A guide robot's flared skirt hides its frame between base and torso. This is the rear half. Heights are from the floor; x runs rearward and y sideways from the point midway between the drive wheels.

- It spans heights 305 to 706. At the bottom it meets a base about 250 behind and 240 to each side; at the top, a torso about 100 behind and 105 to each side.
- The torso's back panel and side shells hang over its top edge, 0.5 outside it, down to height 692 at the back and 647 at the sides. They come off before it.
- Speakers sound through slots in those side shells, up to x = 4 and at heights 653 to 665. The skirt must not cover them.
- The front half ends at x = 1.75. Its edge has a pocket 1.6 wide and 4.75 deep, open to the rear, between an outer lip and inner clips.
- Threaded points at the back: x = 68, y ±36, height 580, facing rearward.
- Threaded points at each side: x = 12, heights 346 and 482, on sloping strips 3.5 under the outer surface.
- Shins and trolleys knock it; it carries nothing else.
- It comes off rearward for service, without removing the front half.
- Needed: 1,500 a year.

A large double-curved panel that pulls off rearward suits a moulding that also draws rearward. I choose painted ABS with a 3 mm wall.

Knocks would make such a panel drum, so six upright ribs, 10 mm deep and 1.4 mm thick at the crest, stiffen the back. They taper with the draft and stop at different heights as the skirt narrows.

The long seam needs support between its screws. A thin tongue along the front edge slides into the other half's pocket and keeps the two skins level. It enters in the direction in which the skirt is fitted, so it needs no extra movement.

At the back, two M4 screws sit at the bottom of 10 mm wells, because their threads lie deep inside. At the sides the strips are close under the skin, so four countersunk screws lie flush. Their holes are drilled after moulding, as they point across the tool's draw.

The model, in build123d:

```python
"""Rear skirt."""

import math
from functools import cache
from build123d import *

FAR = 1500
FRONT, SIDE, TOP = Plane.YZ, Plane.XZ, Plane.XY  # outlines are (u, v, corner radius); SIDE looks at the left side
SIDES = (-1, 1)
BEHIND = (1, 0, 0)
WALL = 3
SEAM = 0.5  # gap between two shells
DRAFT = math.tan(math.radians(0.7))
LEAN = math.tan(math.radians(1.8))  # draft of the skins at their parting
WELL_D, WELL_WALL, WELL_FLOOR = 10, 2, 2.5  # pocket for a recessed screw
RIB, RIB_DEPTH = 1.4, 10  # thickness at the crest
CLEAR = {2: 2.4, 2.5: 2.9, 3: 3.4, 4: 4.5, 5: 5.5, 6: 6.6, 8: 9}  # clearance holes
SINK_D = 9  # countersink for ISO 10642 M4
HEM = 305
BODY = [(290, 296, 272, 259, 0.06, 1), (345, 240, 223, 217, 0.06, 0.9), (405, 194, 183, 181, 0.06, 0.7), (480, 161, 149, 150, 0.06, 0.4),
        (570, 135, 122, 124, 0.06, 0.1), (660, 122, 107, 111, 0.07, 0), (750, 119, 102, 108, 0.08, 0), (860, 123, 104, 111, 0.09, 0),
        (990, 129, 115, 118, 0.09, 0), (1120, 131, 135, 125, 0.09, 0)]
FACETS = (0, 0.008, -0.02, 0, 0.03, 0.005, 0)  # from the nose to the side, every 15 degrees
BODY_SEAM_X, BODY_STEPS = 2, 18
SKIRT_SINK = 3.5  # the skirt lies this far under the surface that body() draws
SKIRT_TOP = 706
SKIRT_NOTCH = [(-72, 720), (-56, 699), (-44, 699), (-26, 651, 4), (32, 651, 4), (42, 699), (56, 699), (72, 720)]
SKIRT_RIBS = {20: 690, 80: 640, 140: 430}  # y and top of the ribs inside each half
LAP, LIP, LAP_PLAY = 5, 1.4, 0.2  # the rear half's tongue lies between the front half's lip and its clips
SKIRT_SIDE_X, SKIRT_SIDE_Z = 12, (346, 482)
COLUMN_X = -8
COLUMN = (80, 40)
BRACKET_DEPTH = 36
CHEST_X, BACK_X = (COLUMN_X + s * (COLUMN[0] / 2 + BRACKET_DEPTH) for s in SIDES)
LEVELS = {CHEST_X: (610, 790, 920), BACK_X: (580, 760, 890)}  # one bracket for the skirt, two for the torso
CHEST_Y = 46
BACK_Y = 36


def rect(u0, u1, v0, v1, radius=0):
    return [(u0, v0, radius), (u1, v0, radius), (u1, v1, radius), (u0, v1, radius)]


def corners(points):
    """Each corner of an outline, the ways to its two neighbours, and its radius."""
    spots = [Vector(*p[:2]) for p in points]
    for k, (here, p) in enumerate(zip(spots, points)):
        yield here, (spots[k - 1] - here).normalized(), (spots[(k + 1) % len(spots)] - here).normalized(), p[2] if len(p) > 2 else 0


def outline(plane, points):
    """The face inside an outline with rounded corners."""
    runs = []
    for here, back, on, radius in corners(points):
        half = math.radians(back.get_angle(on)) / 2
        if radius:
            leg, crest = radius / math.tan(half), radius / math.sin(half) - radius
            runs.append((here + back * leg, here + (back + on).normalized() * crest, here + on * leg))
        else:
            runs.append((here,))
    edges = []
    for run, following in zip(runs, [*runs[1:], runs[0]]):
        edges += [Edge.make_three_point_arc(*run)] if len(run) == 3 else []
        edges.append(Edge.make_line(run[-1], following[0]))
    face = Face(Wire(edges))
    return plane * (face if face.normal_at().Z > 0 else -face)


def prism(plane, points, start=-FAR, end=FAR):
    return Solid.extrude(outline(plane.offset(start), points), plane.z_dir * (end - start))


def taper(plane, *levels):
    """A drafted solid through (height, outline) levels."""
    return Solid.make_loft([outline(plane.offset(h), points).outer_wire() for h, points in levels], ruled=True)


def arc_of(half, lean, steps, rise=0.0):
    """A spline from one side round an end to the other. half runs from the end to the side, where it leans in by the draft."""
    points = [*[Vector(p.X, -p.Y, p.Z) for p in half[:0:-1]], *half]
    run = [sum(steps[:k]) for k in range(len(half))]
    way = math.copysign(1, half[0].X - half[-1].X)
    pace = (half[-1] - half[-2]).length / steps[-1]
    ends = [Vector(s * way, lean, s * way * rise).normalized() * pace for s in (1, -1)]
    return Edge.make_spline(points, ends, parameters=[*[-t for t in run[:0:-1]], *run], scale=False)


def rim_point(turn, reach, half, full, facet=0.0):
    """x and y of a body section, turn degrees from the end that lies at x = reach."""
    t = math.radians(turn)
    swell = 1 + full * math.sin(2 * t) ** 2 + facet
    return BODY_SEAM_X + (reach - BODY_SEAM_X) * math.cos(t) * swell, half * math.sin(t) * swell


def body_hoop(z, front, back, half, full, facets=0.0, slope=0.0):
    edges = []
    for reach in (-front, back):
        spots = [rim_point(15 * k, reach, half, full, facets * facet) for k, facet in enumerate(FACETS)]
        edges.append(arc_of([Vector(x, y, z + slope * x) for x, y in spots], LEAN * min(max((SKIRT_TOP + 150 - z) / 150, 0), 1), [1] * 6, slope))
    return Wire(edges)


def body_row(z):
    """The row of BODY at any height, on a smooth curve through the given ones."""
    k = min(max(sum(row[0] <= z for row in BODY) - 1, 0), len(BODY) - 2)
    share = (z - BODY[k][0]) / (BODY[k + 1][0] - BODY[k][0])

    def parabola(middle):
        rows = BODY[min(max(middle, 1), len(BODY) - 2) - 1:][:3]
        weights = [math.prod((z - other[0]) / (row[0] - other[0]) for other in rows if other is not row) for row in rows]
        return [sum(w * row[i] for w, row in zip(weights, rows)) for i in range(1, 6)]

    return [a + (b - a) * share for a, b in zip(parabola(k), parabola(k + 1))]


@cache
def body(depth=0.0):
    """The skin of skirt and torso, so far under its surface."""
    hoops = []
    for k in range(BODY_STEPS + 1):
        z = BODY[0][0] + (BODY[-1][0] - BODY[0][0]) * (k / BODY_STEPS) ** 1.15
        row, above = body_row(z), body_row(z + 1)
        hoops.append(body_hoop(z, *[row[i] - depth * math.hypot(1, above[i] - row[i]) for i in range(3)], *row[3:]))
    return Solid.make_loft(hoops)


def spot_on(skin, x, z):
    """The seat for a screw in a skin's left side at x, z."""
    point, normal = min(skin.find_intersection_points(Axis((x, 0, z), (0, -1, 0))), key=lambda hit: hit[0].Y)
    return Plane(point, z_dir=(0, normal.Y, normal.Z))


def end_of(skin, y, z, way=-1):
    """x of a skin's front, or its back, at y, z."""
    return way * max(way * point.X for point, _ in skin.find_intersection_points(Axis((0, y, z), BEHIND)))


def other_side(plane):
    return Plane((plane.origin.X, -plane.origin.Y, plane.origin.Z), x_dir=(-plane.x_dir.X, plane.x_dir.Y, -plane.x_dir.Z), z_dir=(plane.z_dir.X, -plane.z_dir.Y, plane.z_dir.Z))


def seats(plane, height, points, way=1):
    """Planes at these points of a plane, facing along its normal or against it."""
    return [Plane(plane.from_local_coords((u, v, height)), x_dir=plane.x_dir, z_dir=plane.z_dir * way) for u, v in points]


def cones(planes, d, start=0.0, length=80, draft=DRAFT):
    return [Solid.make_cone(d / 2, d / 2 + draft * length, length, p.offset(start)) for p in planes]


def pins(planes, d, start, end):
    return [Solid.make_cylinder(d / 2, end - start, p.offset(start)) for p in planes]


def blade(crest, root, middle):
    """The drafted section of a rib."""
    foot = RIB / 2 + abs(root - crest) * DRAFT
    return [(crest, middle - RIB / 2), (crest, middle + RIB / 2), (root, middle + foot), (root, middle - foot)]


def well_walls(planes, skin):
    return [cone & skin for cone in cones(planes, WELL_D + 2 * WELL_WALL)]


def well_rooms(planes, screw=4):
    return [room + hole for room, hole in zip(cones(planes, WELL_D, WELL_FLOOR), pins(planes, CLEAR[screw], -1, WELL_FLOOR + 1))]


def sunk_holes(planes):
    """Countersunk M4 holes at the left-hand seats, and their mirror images."""
    cone, left = (SINK_D - CLEAR[4]) / 2, [plane for plane in planes if plane.origin.Y < 0]
    holes = [Solid.make_cone(CLEAR[4] / 2, SINK_D / 2 + 1, cone + 1, p.offset(-cone)) + hole for p, hole in zip(left, pins(left, CLEAR[4], -8, -cone))]
    return holes + [hole.mirror(SIDE) for hole in holes]


def panel_seats(x, levels):
    y, way = (BACK_Y, 1) if x > 0 else (CHEST_Y, -1)
    return seats(FRONT, x, [(s * y, z) for z in levels for s in SIDES], way)


def beyond_skirt(way):
    """What a skirt half leaves to the other one; way is -1 for the front half."""
    return prism(SIDE, rect(BODY_SEAM_X + way * SEAM / 2, -way * 400, 200, 800)) + prism(SIDE, SKIRT_NOTCH)


def skirt_ribs(way):
    ribs = []
    for y, top in SKIRT_RIBS.items():
        heights = [HEM + 12 + (top - HEM - 12) * (k / 6) ** 1.4 for k in range(7)]
        roots = [end_of(body(SKIRT_SINK + WALL), y, z, way) for z in heights]
        rib = taper(TOP, *[(z, blade(x - way * RIB_DEPTH, x + way * 6, y)) for z, x in zip(heights, roots)]) & body(SKIRT_SINK + WALL / 2)
        ribs += [rib, rib.mirror(SIDE)]
    return ribs


def lap_tongue():
    """Its inner face opens toward the front, so that the core draws."""
    band = prism(SIDE, rect(BODY_SEAM_X - LAP + SEAM, BODY_SEAM_X + 1, HEM + 2, SKIRT_NOTCH[3][1] - 2))
    return (band & body(SKIRT_SINK + LIP + LAP_PLAY)) - body(SKIRT_SINK + WALL - 0.3).moved(Pos(X=-LAP))


def skirt_half(way):
    with BuildPart() as half:
        add(body(SKIRT_SINK))
        extrude(outline(FRONT, rect(-300, 300, HEM, SKIRT_TOP)), FAR, both=True, mode=Mode.INTERSECT)
        add([beyond_skirt(way), body(SKIRT_SINK + WALL)], mode=Mode.SUBTRACT)
        add(skirt_ribs(way))
    return half.part


@cache
def skirt_side_seats():
    left = [spot_on(body(SKIRT_SINK), SKIRT_SIDE_X, z) for z in SKIRT_SIDE_Z]
    return [*left, *map(other_side, left)]


drilled = True

wells = panel_seats(BACK_X, LEVELS[BACK_X][:1])
with BuildPart() as skirt:
    add(skirt_half(1))
    add(lap_tongue())
    add(well_walls(wells, body(SKIRT_SINK + WALL / 2)))
    add(well_rooms(wells), mode=Mode.SUBTRACT)
    if drilled:
        add(sunk_holes(skirt_side_seats()), mode=Mode.SUBTRACT)

result = skirt.part
```
